- Lines the last steel gear of a hollow wrist, so that paint hoses slide on something smooth.
- Datum: the crossing of the last two wrist axes.
- Gear bore: Ø70. An earthing spring's groove in it ends at 39.6 mm, and the tool flange's spigot begins at 72 mm.
- A fixed steel tube, Ø68 outside and Ø65 inside, reaches into the bore as far as 45 mm. The gear turns round it at up to 530°/s.
- Hoses need Ø65 clear with no edge to catch on.
- Solvent-wet hoses, explosive vapour: no charge may build up.
- The flange comes off for repairs, and the liner must then stay in place.
- 200 a year.

Sliding hoses and solvent point to PTFE. Plain PTFE would charge up, so it is the carbon-filled grade, which drains to the gear round it. A short ring like this is simply turned from tube.

It runs from 41 to 71.8 mm, which leaves 1.4 mm to the spring's groove and 0.2 mm to the flange. A press of 0.09 mm in the Ø70 bore wouldn't surely hold it when the flange is off: PTFE creeps, and it shrinks about 0.0075 mm more than the steel for each °C, so 12 °C of cooling sets it loose. Pressed in, it would also close by 0.09 mm inside, to a bore of Ø64.9 where the hoses need Ø65, and to 0.055 mm of play round the steel tube. So the outside is Ø69.9, and is etched and bonded in with electrically conductive epoxy, 0.05 mm thick all round. That still drains the charge, and leaves the inside at the sizes below. The epoxy must set at room temperature, as 13 °C of warming would close its gap. Until it has set, a stepped plug keeps the liner central and at its depth; what is squeezed out is wiped off before the spring and the flange go on.

The bore is Ø65, in line with the steel tube. To hide the tube's end, the liner starts with a Ø68.2 socket 4.6 mm deep. The tube enters it by 4 mm, with 0.1 mm of play all round and 0.6 mm at the floor, so hoses cross no open gap wider than that. The socket's wall is only 0.85 mm thick, but the gear backs it up through the epoxy.

The part in CadQuery (millimetres):

```python
"""Hub liner. z = 0 is its socket end, 41 mm from the crossing of the axes; z runs toward the tool flange."""

import cadquery as cq

HOSE_BORE = 32.5
NIP = 0.2
LINER, LINER_GLUE = 35, 0.05  # radii: the gears' bores, and the room for conductive epoxy round the liners in them
FLANGE_Z = 75
FLANGE_SPIGOT = 3
BEND_LINER = 34
BEND_PLAY = 0.1
LINER_START, LINER_SOCKET = 41, 4.6

length = FLANGE_Z - FLANGE_SPIGOT - NIP - LINER_START
socket, outer = BEND_LINER + BEND_PLAY, LINER - LINER_GLUE

liner = cq.Workplane("XY").circle(outer).extrude(length).edges("%CIRCLE").chamfer(0.3)

liner = liner.faces(">Z").workplane().hole(2 * HOSE_BORE)
liner = liner.faces(">Z").edges(cq.selectors.RadiusNthSelector(0)).chamfer(0.4)

# It begins with a socket for the end of a fixed steel tube.
liner = liner.faces("<Z").workplane().hole(2 * socket, LINER_SOCKET)
liner = liner.faces("<Z").edges(cq.selectors.RadiusNthSelector(0)).chamfer(0.2)

result = liner
```
